Inside the handle of a charging connector, a 10.5 mm cable with a soft jacket must be held against a 100 N pull, so that its cores never feel it. The datum is the midpoint between two screw bosses, level with their tops. The bosses are 6.2 mm across, 15.4 mm apart, with pilots for 2.9 x 16 screws. The cable's axis passes 3 mm below the datum, midway between the bosses, and rises at 30° to the plane of their tops. Below it is a fixed saddle with a 2.2 mm wide edge, bored 9.3 mm. The handle's cover leaves 22.5 mm between its walls along the line of the screws. We need 30,000 a year.

The clamp is a bar with round ends, 21.6 mm long, 6.2 wide and 6 high, which sits on both bosses and clears the cover's walls by almost half a millimetre at each end. Because its feet land on the bosses, the bite is set by the moulding and not by how hard the screws are driven.

The underside is bored along the cable's own slant of 30°. A tooth 2.2 mm wide is bored 9.3 mm, like the saddle, so it sinks 0.6 mm into the jacket; beside it the bore is 10.2 mm and only steadies the cable. The tooth stands square to the cable, which puts its crown at the low edge of the bar; the edge trims it there to a width of 1.9 mm. At the high edge the roof thins to 1.3 mm.

That thin roof and the constant load call for glass-filled nylon, which creeps little. It is injection moulded in a plain two-plate tool: the slanted bore is open below, and the 3.3 mm screw holes run in the direction of draw. Left square to the cable, the tooth's high side would overhang by 0.2 mm at the crown and up to 0.35 mm toward its ends, and lock on the steel: glass-filled nylon is too stiff to spring off, and the cavity's walls keep the bar from shifting. So that side is filled in and runs straight up from the tooth's edge, along the draw; this thickens the tooth's root by as much and leaves its bite as it is.

The model, in CadQuery:

```python
"""Grip clamp. The tops of the bosses, and so the brief's datum, are at z = 2."""

from math import cos, radians, sin

import cadquery as cq

CABLE_D = 10.5
BOSS_D = 6.2
CLAMP_FOOT = 2
CLAMP_TOP = 8
CLAMP_BORE = 9.3
CLAMP_TOOTH = 2.2
GRIP_ANGLE = 30
GRIP_CLAMP_X = 7.7
GRIP_BED = cq.Plane(
    origin=(0, 0, -1),
    xDir=(1, 0, 0),
    normal=(0, cos(radians(GRIP_ANGLE)), sin(radians(GRIP_ANGLE))),
)  # the cable runs aslant under the grip's clamp


def peg(d, z0, z1, draft=0.6):
    """A round post or hole, d across at z0, that narrows toward z1."""
    return cq.Workplane("XY", origin=(0, 0, z0)).circle(d / 2).extrude(z1 - z0, taper=draft)


x = GRIP_CLAMP_X
width = BOSS_D

body = (
    cq.Workplane("XY", origin=(0, 0, CLAMP_TOP))
    .workplane(invert=True)
    .slot2D(2 * x + width, width)
    .extrude(CLAMP_TOP - CLAMP_FOOT, taper=1)
)

bed = cq.Workplane(GRIP_BED)
bore = bed.circle(CLAMP_BORE / 2).extrude(10, both=True)
body = body.cut(bore)
for side in (-1, 1):
    seat = (
        bed.workplane(offset=side * CLAMP_TOOTH / 2)
        .circle(CABLE_D / 2 - 0.15)
        .extrude(side * 10)
    )
    body = body.cut(seat)

# The tooth's high side is filled in along the draw, up into the roof, or it would lock on the steel.
flank = body.faces(cq.ParallelDirSelector(GRIP_BED.zDir)).val()
filling = cq.Solid.extrudeLinear(flank.outerWire(), [], cq.Vector(0, 0, 1))
body = body.union(filling)

hole = peg(3.3, CLAMP_FOOT, CLAMP_TOP)
result = body.cut(hole.translate((-x, 0, 0))).cut(hole.translate((x, 0, 0)))
```
